A servo motor's encoder, 48 mm across and ending 32 mm behind the motor's rear face, needs a cover that keeps out coolant (IP65) and carries the encoder's connector. It fits over a 76 mm register, 7 mm long with a 2 mm O-ring, and is held by four M4 threads at 47 mm radius on the diagonals; the connector sits on top, 20.5 mm behind the rear face, with a 38.1 mm square flange, M3 screws on a 29.4 mm square, a 22 mm body and solder cups reaching 10 mm below the flange, and a 1 mm gasket under it. Its 5 mm cable makes a full spare turn round the encoder at 29.5 mm radius so that the cover can come off still wired, the cover itself may reach 50 mm behind the rear face and 75 mm above the axis, and 10,000 a year are wanted.

I make this a drum with a square tower on top, die cast in A380; one slide forms the tower's pocket and the cable's way into the drum.

The drum is 83 mm across and 41 deep with a 3 mm end, which leaves 6 mm behind the encoder. Inside, it stays wide enough for the cable's turn, whose outer edge is at 32 mm radius. The rim is bored to 76 for 7.5 mm, with a 20° lead-in for the O-ring.

The tower is about 40 mm wide and its face is 64 mm above the axis, so the connector's cups have room over the drum. Posts in the pocket's corners take M3 threads 7.5 mm deep, and the top is milled flat for the gasket.

Four lugs 7 mm thick take the M4 screws. An O-ring grips a cover hard after a year in oil, so an ear on each side stands 1.5 mm off the motor's face, for a screwdriver to lever against.

The part in build123d (millimetres):

```python
"""Encoder cover. Z is the motor's axis, counted from its rear face toward the rear; Y is up."""

import functools
import math
from build123d import *

SIZE = 130
CLEAR = {3: 3.4, 4: 4.5, 5: 5.5}  # clearance holes, ISO 273
PITCH = {3: 0.5, 4: 0.7, 5: 0.8}
STOCK = 0.6  # on the castings' machined faces
RAMP_L, RAMP_ANGLE = 2, 20  # the lead-in of each O-ring's bore; its mouth is wider than the seated ring
COVER_REGISTER_D = 76
COVER_REGISTER_L = 7
COVER_SCREW_R = 47
COVER_SCREW_ANGLES = (45, 135, 225, 315)
COVER_L, COVER_D, COVER_END_T, COVER_LUG_R, COVER_LUG_T = 41, 83, 3, 5.5, 7
COVER_BORE_DEPTH = COVER_REGISTER_L + 0.5
PRY_W, PRY_OUT, PRY_GAP = 10, 5, 1.5  # an ear on each side stands off the motor's rear face, to lever the cover off its O-ring
TOWER_W, TOWER_TOP = 40, 64
TOWER_WALL, TOWER_POST_R, TOWER_WAY, TOWER_TAP = 3, 3.3, (30, 26, 9), 7.5
SIGNAL_HOLES = 29.4


def polar(r, angle):
    return r * math.cos(math.radians(angle)), r * math.sin(math.radians(angle))


def lean(depth, draft):
    return depth * math.tan(math.radians(draft))


def around(r, angles):
    return [polar(r, a) for a in angles]


RAMP_H = lean(RAMP_L, RAMP_ANGLE)


def square(across, along=None):
    return [(i * across / 2, j * (along or across) / 2) for i, j in ((1, 1), (-1, 1), (-1, -1), (1, -1))]


def outline(corners, plane=Plane.XZ):
    """A sketch through the corners; a third number rounds that corner. On XZ they are (radius, station)."""
    with BuildSketch(plane) as sketch:
        Polygon(*[c[:2] for c in corners], align=None)
        for x, y, r in (c for c in corners if len(c) == 3):
            fillet(sketch.vertices().sort_by_distance((x, y, 0))[0], r)
    return sketch.sketch


def tap_drill_depth(size, thread):
    return thread + 2.5 * PITCH[size]


def blind_hole(d, depth, thread=None):
    """A drilled hole from z = 0 down, with the drill's point; thread: (size, length) at its mouth."""
    mouth = [(thread[0] / 2, 0), (thread[0] / 2, -thread[1]), (d / 2, -thread[1])] if thread else [(d / 2, 0)]
    with BuildPart() as hole:
        revolve(outline([(0, 0), *mouth, (d / 2, -depth), (0, -depth - lean(d / 2, 20))]), Axis.Z)
    return hole.part


def tapped_hole(size, thread):
    return blind_hole(size - PITCH[size], tap_drill_depth(size, thread), (size, thread))


TOWER = Plane((0, TOWER_TOP, COVER_L / 2), x_dir=(-1, 0, 0), z_dir=(0, 1, 0))


def cover_room():
    """What the die's core leaves hollow in the cover."""
    r, depth = COVER_REGISTER_D / 2 - 0.4, COVER_L - COVER_END_T
    with BuildPart() as room:
        revolve(outline([(0, -STOCK), (r, -STOCK), (r - lean(depth, 1.5), depth, 2), (0, depth)]), Axis.Z)
    return room.part


def posted_window(across, along, posts, post_r, corner):
    """A rectangle that leaves a round post in each corner."""
    with BuildSketch() as window:
        Rectangle(across, along)
        with Locations(*square(*posts)):
            Circle(post_r, mode=Mode.SUBTRACT)
        fillet(window.vertices(), corner)
    return window.sketch


def tower_room():
    """What the die's slide leaves hollow: a pocket down to the drum, and the cable's way through it."""
    side, deep = TOWER_W - 2 * TOWER_WALL, TOWER_TOP - COVER_REGISTER_D / 2 + 6
    with BuildPart() as room:
        extrude(TOWER.offset(STOCK) * posted_window(side, side, [SIGNAL_HOLES], TOWER_POST_R, 2), amount=-deep, taper=1.7)
        Cylinder(COVER_D / 2 - 0.3, SIZE, mode=Mode.SUBTRACT)
        with BuildSketch(TOWER.offset(STOCK)):
            RectangleRounded(*TOWER_WAY)
        extrude(amount=-deep, taper=1.7)
    return room.part


@functools.cache
def cover_casting():
    """The die parts at the rim."""
    rim = Plane.XY.offset(-STOCK)
    with BuildPart() as casting:
        revolve(outline([(0, -STOCK), (COVER_D / 2, -STOCK), (COVER_D / 2 - lean(COVER_L, 1), COVER_L, 4), (0, COVER_L)]), Axis.Z)
        with BuildSketch(rim):
            with PolarLocations(COVER_SCREW_R - 4, len(COVER_SCREW_ANGLES), COVER_SCREW_ANGLES[0]):
                SlotCenterToCenter(8, 2 * COVER_LUG_R)
            with PolarLocations(COVER_D / 2, 2):  # ears
                RectangleRounded(2 * PRY_OUT, PRY_W, 2)
        extrude(amount=COVER_LUG_T + STOCK, taper=2)
        w, foot = TOWER_W / 2 + 0.4, COVER_D / 2 - 14
        tower = outline([(-w, -STOCK), (w, -STOCK), (w - lean(COVER_L, 1), COVER_L, 3), (lean(COVER_L, 1) - w, COVER_L, 3)], Plane.XZ.offset(-foot))
        extrude(tower, amount=TOWER_TOP + STOCK - foot, dir=(0, 1, 0))
        add(cover_room(), mode=Mode.SUBTRACT)
        add(tower_room(), mode=Mode.SUBTRACT)
    return casting.part


r, depth = COVER_REGISTER_D / 2, COVER_BORE_DEPTH
with BuildPart() as cover:
    add(cover_casting())
    revolve(outline([(0, -1), (SIZE, -1), (SIZE, 0), (r + RAMP_H, 0), (r, RAMP_L), (r, depth), (0, depth)]), Axis.Z, mode=Mode.SUBTRACT)  # rim and register
    with PolarLocations(COVER_D / 2, 2):  # under the ears
        Box(2 * PRY_OUT, 2 * PRY_W, PRY_GAP, align=(Align.MIN, Align.CENTER, Align.MIN), mode=Mode.SUBTRACT)
    with Locations(*around(COVER_SCREW_R, COVER_SCREW_ANGLES)):
        Hole(CLEAR[4] / 2, COVER_LUG_T)
    with Locations(TOWER):
        Box(SIZE, SIZE, 1, align=(Align.CENTER, Align.CENTER, Align.MIN), mode=Mode.SUBTRACT)  # the gasket's face
        with Locations(*square(SIGNAL_HOLES)):
            add(tapped_hole(3, TOWER_TAP), mode=Mode.SUBTRACT)

result = cover.part
```
